- Holds a 100 W motor and its brake over a belt drive, and must slide to tighten the belt.
- Datum: the motor's axis, x towards the driven pulley.
- Stands on four level posts, about 12.5 mm across at the top, with M4 threads at (-25, ±36) and (19, ±40).
- Travel: 2 mm each way along x. A 12 mm eccentric with 2 mm throw turns on a fixed screw at (-9, -41), and must push the plate towards -x.
- Motor on top, shaft down: 40 mm square, spigot 30, two 4.5 mm holes on a 46 mm circle at 45 and 225°; 0.45 kg.
- Brake below, on three M3 studs at 27 mm radius, at 65, 180 and 295°; 0.2 kg.
- Belt: 0.96 N m at most on a pitch radius of 15.9 mm.
- Indoors, under a cover. 800 a year.

The belt pulls with only 0.96 / 0.0159 = 60 N, so a flat plate is enough. What sets its thickness is the threads: motor and brake both screw straight into it. In 4 mm of S235 an M4 gets nearly six pitches and an M3 eight, without nuts or inserts. The outline is laser-cut, the holes are tapped in a jig, and zinc keeps off rust.

The plate measures 62 × 96 mm, just enough to reach round the four posts. Its fixing holes are slots, 4.5 mm wide, with 2 mm of travel each way along the belt.

One edge has a notch 17 mm wide for the eccentric. Turning the eccentric presses on the notch's rear wall and draws the motor away from the driven pulley. The notch is longer than the eccentric, so its other wall never touches within the travel. The centre hole is 30.3 mm, an easy fit on the motor's spigot.

The model, in OpenSCAD:

```openscad
// Lift motor plate.

$fn = 96;

CLEAR_4 = 4.5;

function polar(r, angle) = [r * cos(angle), r * sin(angle)];

function bolt_circle(d, count, first = 0) =
    [for (k = [0 : count - 1]) polar(d / 2, first + 360 * k / count)];

function both_sides(points) =
    [for (p = points, side = [1, -1]) [p[0], side * p[1]]];

SMALL_PILOT = 30;
SMALL_SCREWS = bolt_circle(46, 2, 45);
PLATE_T = 4;
SLOT_TRAVEL = 2;
LIFT_POSTS = both_sides([[-25, 36], [19, 40]]);
LIFT_PLATE = [-34, 28, -48, 48, 6];
ECCENTRIC_D = 12;
LIFT_ECCENTRIC = [-9, -41];
BRAKE_SCREWS = [for (a = [65, 180, 295]) polar(27, a)];

module rect(x0, x1, y0, y1, r) {
    offset(r = r)
        offset(delta = -r)
            translate([x0, y0])
                square([x1 - x0, y1 - y0]);
}

module slot(a, b, width) {
    hull()
        for (p = [a, b])
            translate(p)
                circle(d = width);
}

module holes(points, d) {
    for (p = points)
        translate(p)
            circle(d = d);
}

// For M4 screws, along the belt.
module slots(points) {
    for (p = points)
        slot(p - [SLOT_TRAVEL, 0], p + [SLOT_TRAVEL, 0], CLEAR_4);
}

module motor_plate(plan, screws) {
    difference() {
        rect(plan[0], plan[1], plan[2], plan[3], plan[4]);
        circle(d = SMALL_PILOT + 0.3);
        holes(SMALL_SCREWS, 4);
        slots(screws);
    }
}

// In a sliding piece's edge; the eccentric bears on its rear wall.
module eccentric_notch(at) {
    r = ECCENTRIC_D / 2;
    rect(at[0] - r, at[0] + r + 2 * SLOT_TRAVEL + 1, -60, at[1] + r, 3.5);
}

linear_extrude(PLATE_T)
    difference() {
        motor_plate(LIFT_PLATE, LIFT_POSTS);
        holes(BRAKE_SCREWS, 3);
        eccentric_notch(LIFT_ECCENTRIC);
    }
```
